- Protects the floor, and grips it, at a bottom corner of a ladder's rear frame.
- Frame corner: 25 mm round tube, bent 90 degrees at a 60 mm centre-line radius. One arm lies level along the floor and the other rises as the leg.
- The plane of the frame leans 13 degrees from upright.
- The leg has a 5.4 mm hole for a 5 mm rivet, straight across it in the plane of the frame, 68 mm up from where the axes of the two arms meet.
- Load: up to 770 N on one corner with a 120 kg user.
- It must fit both left and right corners, and stay on when the ladder is dragged or knocked.
- Wet tile; water mustn't be trapped round the tube.
- 120,000 a year.

A closed sleeve can't be pushed round a bend, so the shoe is an open cradle: two half-round troughs that meet at a mitred corner. The tube drops in from the open side. The shape is symmetrical front to back, so one part fits both corners.

Plasticised PVC grips the floor and takes knocks. The walls are 3 mm thick, and a round underside still touches the floor when the frame leans. The arms reach 76 mm from the corner, past the 60 mm bend, so each holds some straight tube.

The bent tube cuts the corner and would leave the heel hollow. A rib in the plane of the frame, 2.6 mm thick at the heel and 2 mm or less at the tube, bridges that gap and bears against the bend, without a thick lump in the moulding. Without a drain, water would stand in the pockets beside it, about 8 mm deep in the lower one, and the brief forbids that. So a 4 mm hole through the heel drains each pocket, centred 4 mm to either side of the rib's middle, and no more than a film of about 1 mm stays behind. Both holes run along the mitre, so that the mould can form them. At the top of the upright arm, the last 12 mm wraps 7 mm past the tube's axis. One 5 mm rivet there holds the shoe on. Its hole is drilled after moulding, because the mould opens along the mitre.

CAD program (FreeCAD, mm):

```python
"""Shoe. The base tube runs along x and the leg along y; the bend lies on a rib."""

import math

import FreeCAD as App
import Part
from FreeCAD import Vector

TUBE = 25
REAR_R = 60
DRAFT = 1
SHOE_L, SHOE_WALL, SHOE_FLARE, SHOE_RIVET_AT = 76, 3, 2, 68  # lengths from where the tube's axes meet
SHOE_EDGE, SHOE_COLLAR, SHOE_COLLAR_H, SHOE_HEEL = 2, 7, 12, 7
SHOE_RIB = 2.6
DRAIN, DRAIN_AT = 4, 4  # moulded holes through the heel, and their distance from the rib's middle
SMALL_HOLE = 5.4


def heel_block(start, length, radius):
    """A square block from (start, start), with the upright edge there rounded."""
    block = Part.makeBox(length, length, 2 * TUBE, Vector(start, start, -TUBE))
    heel = min(block.Edges, key=lambda e: e.CenterOfMass.x + e.CenterOfMass.y)
    return block.makeFillet(radius, [heel])


def shoe_corner(r):
    """Two round-bottomed troughs of radius r, along x and y, mitred at a rounded heel."""
    corner = heel_block(-r - 0.1, 1.5 * SHOE_L, r - SHOE_HEEL)
    flare = math.radians(SHOE_FLARE)
    x, z = -r * math.sin(flare), r * math.cos(flare)
    far_x, far_z = x + 2 * SHOE_L * math.cos(flare), z + 2 * SHOE_L * math.sin(flare)
    y = -2 * SHOE_L
    arc = Part.Arc(Vector(x, y, z), Vector(-r, y, 0), Vector(x, y, -z)).toShape()
    sides = Part.makePolygon([
        Vector(x, y, -z),
        Vector(far_x, y, -far_z),
        Vector(far_x, y, far_z),
        Vector(x, y, z),
    ])
    along_y = Part.Face(Part.Wire([arc] + sides.Edges)).extrude(Vector(0, 4 * SHOE_L, 0))
    along_x = along_y.rotated(Vector(0, 0, 0), Vector(1, 1, 0), 180)
    return corner.common(along_y).common(along_x)


def shoe_side():
    """All that lies outside the shoe's open edge, seen from the side."""
    r, collar = REAR_R + SHOE_EDGE, SHOE_L - SHOE_COLLAR_H

    def edge(angle):
        a = math.radians(angle)
        return Vector(REAR_R + r * math.cos(a), REAR_R + r * math.sin(a), -TUBE)

    arc_end = Vector(REAR_R, -SHOE_EDGE, -TUBE)
    arc = Part.Arc(edge(187), edge(228.5), arc_end).toShape()
    lines = Part.makePolygon([
        arc_end,
        Vector(SHOE_L, -SHOE_EDGE, -TUBE),
        Vector(SHOE_L, -SHOE_L, -TUBE),
        Vector(-SHOE_L, -SHOE_L, -TUBE),
        Vector(-SHOE_L, SHOE_L, -TUBE),
        Vector(SHOE_COLLAR, SHOE_L, -TUBE),
        Vector(SHOE_COLLAR, collar, -TUBE),
        edge(187),
    ])
    return Part.Face(Part.Wire([arc] + lines.Edges)).extrude(Vector(0, 0, 2 * TUBE))


drilled = True

outside = shoe_corner(TUBE / 2 + SHOE_WALL)

rib_top = SHOE_RIB / 2 - SHOE_L * math.tan(math.radians(DRAFT * 0.6))
rib = Part.Face(Part.makePolygon([
    Vector(0, -SHOE_L, -SHOE_RIB / 2),
    Vector(0, -SHOE_L, SHOE_RIB / 2),
    Vector(SHOE_L, -SHOE_L, rib_top),
    Vector(SHOE_L, -SHOE_L, -rib_top),
    Vector(0, -SHOE_L, -SHOE_RIB / 2),
])).extrude(Vector(0, 2 * SHOE_L, 0))
rib.Placement = App.Placement(
    Vector(-TUBE / 2, -TUBE / 2, 0), App.Rotation(Vector(0, 0, 1), 45)
)
bend = heel_block(-TUBE / 2 - 0.1, 3 * SHOE_L, REAR_R + TUBE / 2)

# Along the mitre, one into the pocket on each side of the rib
drains = [
    Part.makeCylinder(DRAIN / 2, TUBE, Vector(0, 0, z), Vector(-1, -1, 0))
    for z in (-DRAIN_AT, DRAIN_AT)
]

shoe = (
    rib.cut(bend)
    .common(outside)
    .fuse(outside.cut(shoe_corner(TUBE / 2)))
    .common(shoe_side())
    .cut(drains)
)
if drilled:
    shoe = shoe.cut(
        Part.makeCylinder(
            SMALL_HOLE / 2, 2 * TUBE, Vector(-TUBE, SHOE_RIVET_AT, 0), Vector(1, 0, 0)
        )
    )

result = shoe.removeSplitter()
Part.show(result)
```
